Two arms of the robot turn beside each other on one axis, and a bearing between them keeps them in line. Design the pin that carries this bearing. It sits in the crank arm, in a 40 mm bore that runs 34 mm from datum A to the arm's inner face. A is the floor of a 52 mm recess, 5 mm deep. On the recess side, the end of a reducer's spigot stands 6 mm from A and closes the hole.

The bearing is a spherical roller bearing, 40 × 80 × 28, and lies from 38 to 66 mm from A. Its outer ring floats in the other arm, where the pocket is free to 70 mm from A.

The arms swing 140° against each other. The load across the bearing is up to 23 kN in work, and about 100 kN in an emergency stop. The pin must never turn or creep in the crank arm. One per robot, 600 a year.

Bending decides the steel. From the bearing's middle to the arm's face is 18 mm, so 100 kN make 1,800 Nm. On a 40 mm round, 6,280 mm³, that is 287 MPa, which tempered 42CrMo4 bears easily; in work it is 66.

The pin is turned with both seats as one diameter, and each is then ground to its own fit. In the arm it is 40.06 mm, a firm press fit against creep. Under the bearing it is 40.02 mm, so that the inner ring is held without losing its clearance.

A 50 mm head, 5.8 mm thick, stops the pin when it is pressed in. The reducer's spigot then stands 0.2 mm from the head, so the pin cannot work its way out, and no screw is needed. The other end finishes level with the bearing.

The part in FreeCAD (millimetres):

```python
"""Journal pin: z = 0 on datum A, with the head above it and the bearing's seat below, toward -z."""

import FreeCAD as App
import Part
from FreeCAD import Vector

LEAD_IN = 0.8
NOSE_H = 6
PRESS = 0.02
OUTPUT_Y = 170
ROD_BEARING_BORE = 40
ROD_BEARING_WIDTH = 28


def turned(profile):
    """The profile (r, z) revolved about z."""
    points = [Vector(r, 0, z) for r, z in profile]
    face = Part.Face(Part.makePolygon(points + points[:1]))
    return face.revolve(Vector(0, 0, 0), Vector(0, 0, 1), 360)


JOURNAL_FACE = -120
JOURNAL_SEAT = -OUTPUT_Y + NOSE_H + 1

JOURNAL_L = JOURNAL_FACE - JOURNAL_SEAT - 5
JOURNAL_GRIP = 0.06  # an s6 seat in the crank arm

bottom = -JOURNAL_L - ROD_BEARING_WIDTH
step = bottom + ROD_BEARING_WIDTH + 2
top = 5.8
bearing_r = (ROD_BEARING_BORE + PRESS) / 2
arm_r = (ROD_BEARING_BORE + JOURNAL_GRIP) / 2
head_r = 50 / 2

# The points (r, z) along the steps, with a lead-in on every free corner.
outside = [
    (bearing_r - LEAD_IN, bottom),
    (bearing_r, bottom + LEAD_IN),
    (bearing_r, step),
    (arm_r, step),
    (arm_r, 0),
    (head_r - LEAD_IN, 0),
    (head_r, LEAD_IN),
    (head_r, top - LEAD_IN),
    (head_r - LEAD_IN, top),
]
inside = [(0, bottom), (0, top)]

result = turned(outside + inside[::-1])
Part.show(result)
```
